The rack's controller shares a drawer with wipes and labels. Protect its board, its plugs and the cable clip behind them from whatever slides about in there, up to 10 kg. A technician must be able to uncover the board with the drawer open.

All positions are from the board's centre, with y to the rear and heights from the tray's floor. The board is 100 × 70 mm and its top lies 12.1 mm up. Its plugs point rearward. The cables meet in one 10 mm bundle, held by a 10 mm wide clip at x 0, y 150, and leave to the rear with their axis 6.2 mm up. The floor has M4 threads at x ±71, y 60. The drawer front is at y -105.5, the tray's back wall at y 213, and there is 96 mm of height. The drawer opens 210 mm, which brings everything in front of y 100 out from under the deck above.

Expect room temperature and isopropanol. We need two per pair of racks, 120 a year.

Loose stores can come from any side, so I close the board in with a box, laser cut and folded from one blank of 1.5 mm 304 sheet. It measures 120 × 210.5 mm outside and is 35 mm high.

That leaves 8.5 mm on each side of the board and 21 mm above it, and the rear end passes beyond the cable clip. If all 10 kg pressed along the middle of the roof, the stress would be 98 × 120/4 divided by 200 × 1.5²/6, about 39 MPa, well within what 304 bears.

The side walls turn out into 20 mm feet with one 5 mm hole each. Both screws are reached from above with the drawer open, 40 mm in front of the deck. The hood's last 65 mm stay under the deck, so the technician lifts it off the bundle, raises its front and draws it out forward. Walls and ends reach past their bends and nearly meet, which closes the corners without welding.

A round-topped notch in the rear end, 16 mm wide and 16 mm high, lets the bundle out with 3 mm on each side.

Straight from the laser, the cut edges would be sharp, where hands reach for wipes and the cables pass. I therefore break all of them by 0.3 mm, the notch included. This is done on both faces of the flat blank, before folding, while a tool still reaches the corners.

The part in FreeCAD (millimetres):

```python
"""Controller hood. The origin is on the tray's floor, midway between the screws and 60 mm behind the board's centre."""

import FreeCAD as App
import Part
from FreeCAD import Vector

SHEET, BEND_R = 1.5, 3
MID, CORNER = SHEET / 2, SHEET + BEND_R
LIP_STUB = CORNER + 1
FLANGE = 20
HOOD = (120, 200, 35)
HOOD_NOTCH = 16
EDGE_BREAK = 0.3  # on all cut edges, for hands and cables


def row(count, pitch):
    return [(k - (count - 1) / 2) * pitch for k in range(count)]


def feet(cover):
    return [(x, 0) for x in row(2, cover[0] + FLANGE + 2)]


def folded(normal, length, *corners):
    """Sheet folded along its middle line, reaching equally to both sides of the plane."""
    points = [Vector(*corner) for corner in corners]
    runs = [(b - a).normalize() for a, b in zip(points, points[1:])]
    bend = BEND_R + MID
    sides, starts, ends = [], [], []
    for offset in (-MID, MID):
        shifts = [normal.cross(run) * offset for run in runs]
        last = points[0] + shifts[0]
        starts.append(last)
        side = []
        for i in range(1, len(points) - 1):
            before, after = runs[i - 1], runs[i]
            centre = points[i] + (after - before) * bend
            a = points[i] - before * bend + shifts[i - 1]
            b = points[i] + after * bend + shifts[i]
            middle = centre + (before - after).normalize() * (a - centre).Length
            side.append(Part.makeLine(last, a))
            side.append(Part.Arc(a, middle, b).toShape())
            last = b
        end = points[-1] + shifts[-1]
        side.append(Part.makeLine(last, end))
        ends.append(end)
        sides.append(side)
    outline = sides[0] + [Part.makeLine(*ends)] + sides[1][::-1] + [Part.makeLine(*starts)]
    section = Part.Face(Part.Wire(outline))
    return section.translated(normal * (-length / 2)).extrude(normal * length)


def hat(cover, hole):
    """A box on two feet, folded down from its roof."""
    width, length, height = cover
    x, y, z = width / 2 - MID, length / 2 + CORNER, height - MID
    part = folded(
        Vector(0, 1, 0), length,
        (-width / 2 - FLANGE, 0, MID), (-x, 0, MID), (-x, 0, z),
        (x, 0, z), (x, 0, MID), (width / 2 + FLANGE, 0, MID),
    )
    ends = folded(
        Vector(1, 0, 0), width - 2 * CORNER - 1,
        (0, -y, 0.5), (0, -y, z), (0, y, z), (0, y, 0.5),
    )

    # walls and ends reach past their bends and close the corners
    wall = 2 * y - SHEET - 0.5
    lip = 2 * x - SHEET - 0.5
    plates = []
    for side in (-1, 1):
        plates.append(Part.makeBox(SHEET, wall, height - 2 * LIP_STUB,
                                   Vector(side * x - MID, -wall / 2, LIP_STUB)))
        plates.append(Part.makeBox(lip, SHEET, height - LIP_STUB - 0.5,
                                   Vector(-lip / 2, side * y - MID, 0.5)))
    part = part.multiFuse([ends] + plates).removeSplitter()

    for px, py in feet(cover):
        part = part.cut(Part.makeCylinder(hole / 2, SHEET + 2, Vector(px, py, -1)))
    return part


hood = hat(HOOD, 5)

r = HOOD_NOTCH / 2
arch = Part.Arc(Vector(-r, 0, r), Vector(0, 0, HOOD_NOTCH), Vector(r, 0, r)).toShape()
legs = Part.makePolygon([Vector(r, 0, r), Vector(r, 0, 0), Vector(-r, 0, 0), Vector(-r, 0, r)])
notch = Part.Face(Part.Wire([arch] + legs.Edges)).extrude(Vector(0, HOOD[1], 0))
hood = hood.cut(notch).removeSplitter()

# only the cut faces have edges that run straight across the sheet
outline = []
for face in hood.Faces:
    along = [edge for edge in face.Edges if abs(edge.Length - SHEET) > 0.001]
    if len(along) < len(face.Edges):
        outline += along
hood = hood.makeChamfer(EDGE_BREAK, outline)

result = hood
Part.show(result)
```
